The moving end of a cable chain on a bench machine needs a shelf on the back of its travelling head. The chain's foot is 35 mm wide and lies level, its middle 26 mm behind the head's upright rear wall, with two M4 holes in line at 19 and 33 mm from that wall and a base 2 mm thick. The wall has two M4 threads, 6 mm to either side of the same line and 20 mm below the foot; chain and cables load the shelf with 10 N in any direction, and 300 shelves are used a year.

A level foot and an upright wall call for an angle, and stock angle in 6063-T6 only has to be sawn, drilled and tapped. Its level leg is 45 mm, which carries the chain's foot out to 43.5 mm. Its upright leg is 30 mm and leaves 10 mm below the wall screws. It is 24 mm long, enough for both screws side by side.

At 4 mm thick, 10 N at 26 mm acts 22 mm from the root of the level leg: 10 × 22 / (24 × 4² / 6) = 3.4 MPa. The thickness also gives the chain's screws 4 mm of thread, so there are no nuts to hold under the shelf while the chain is fitted from above. The wall holes are plain, 4.5 mm.

The part in build123d (millimetres):

```python
"""Chain bracket."""

from collections import namedtuple
from build123d import *

LOOM_Y = 482
CHAIN_SCREW_V = 7
Z_BACK_Y = 384
BOX_D = 72
BRACKET_L, BRACKET_W, BRACKET_H, BRACKET_T = 24, 45, 30, 4
UP = (0, 0, 1)
RIGHT = (1, 0, 0)
BACK = (0, 1, 0)
PITCH = {3: 0.5, 4: 0.7, 5: 0.8, 6: 1}
CLEARANCE = {3: 3.4, 4: 4.5, 5: 5.5, 6: 6.6}
COUNTERBORE = {3: 6, 4: 8, 5: 9.5}
COUNTERSINK = {3: 6.72, 4: 8.96}  # ISO 10642
DRILL_POINT = 0.3  # a 118 degree drill's tip, in diameters
Holes = namedtuple("Holes", "kind way points d depth through head sink short", defaults=(True, None, 0, False))  # way: out of the face they start in


def tapped(m, way, points, depth, through=False, short=False):
    return Holes("tap", way, points, m, depth, through, short=short)


def clear(m, way, points, depth, head=0, sunk=False):
    return Holes("drill", way, points, CLEARANCE[m], depth, True, (COUNTERBORE[m], head) if head else None, COUNTERSINK[m] if sunk else 0)


def core_depth(holes):
    """A blind thread's core hole runs on under the tap; a short one, close under a face, only as far as the tap needs."""
    return holes.depth + (1.5 if holes.short else 2) * PITCH[holes.d]


def facing(point, way, along=None):
    """A place whose z points along way."""
    return Plane(point, x_dir=along or (BACK if abs(way[0]) > 0.9 else RIGHT), z_dir=way).location


def grid(xs, ys, zs):
    return [(x, y, z) for x in xs for y in ys for z in zs]


def pair(size, about=0):
    return (about - size, about + size)


def shape(corners):
    """A sketch through corners (a, b) or (a, b, radius)."""
    with BuildSketch() as flat:
        with BuildLine():
            Polyline(*[c[:2] for c in corners], close=True)
        make_face()
        for radius in {c[2] for c in corners if len(c) > 2 and c[2]}:
            spots = [Vector(c[:2]) for c in corners if c[2:] == (radius,)]
            fillet([v for v in flat.vertices() if any((Vector(v) - s).length < 1e-6 for s in spots)], radius)
    return flat.sketch


def prism(sketch, plane, length, mode=Mode.ADD):
    extrude(plane * sketch, amount=length, dir=plane.z_dir, mode=mode)


def turned(corners):
    """A solid of revolution about z from corners (r, z)."""
    with BuildPart() as body:
        revolve(Plane.XZ * shape(corners), Axis.Z)
    return body.part


def drill(*patterns, pointed=False):
    for h in patterns:
        r = h.d / 2
        if h.head:
            mouth = [(h.head[0] / 2, 0), (h.head[0] / 2, -h.head[1]), (r, -h.head[1])]
        else:
            mouth = [(h.sink / 2, 0), (r, r - h.sink / 2)] if h.sink else [(r, 0)]
        end = [(r, -h.depth)]
        if h.kind == "tap" and not h.through:
            end += [((h.d - PITCH[h.d]) / 2, -h.depth), ((h.d - PITCH[h.d]) / 2, -core_depth(h))]
        if h.kind == "ream" and not h.through:
            end += [(r - 0.1, -h.depth)]
        tip = DRILL_POINT * 2 * end[-1][0] * (pointed or h.kind == "ream" and not h.through)
        cutter = turned([(0, 0), *mouth, *end, (0, end[-1][1] - tip)])
        with Locations(*[facing(p, h.way) for p in h.points]):
            add(cutter, mode=Mode.SUBTRACT)


def angle_section(w, h, t):
    return shape([(0, 0), (w, 0), (w, -t), (t, -t), (t, -h), (0, -h)])


BRACKET_HOLES = {
    "box": clear(4, BACK, grid(pair(6), [BRACKET_T], [-20]), BRACKET_T),
    "chain": tapped(4, UP, grid([0], pair(CHAIN_SCREW_V, LOOM_Y - Z_BACK_Y - BOX_D), [0]), BRACKET_T, True),
}

with BuildPart() as bracket:
    prism(angle_section(BRACKET_W, BRACKET_H, BRACKET_T), Plane.YZ.offset(-BRACKET_L / 2), BRACKET_L)
    drill(*BRACKET_HOLES.values())

result = bracket.part
```
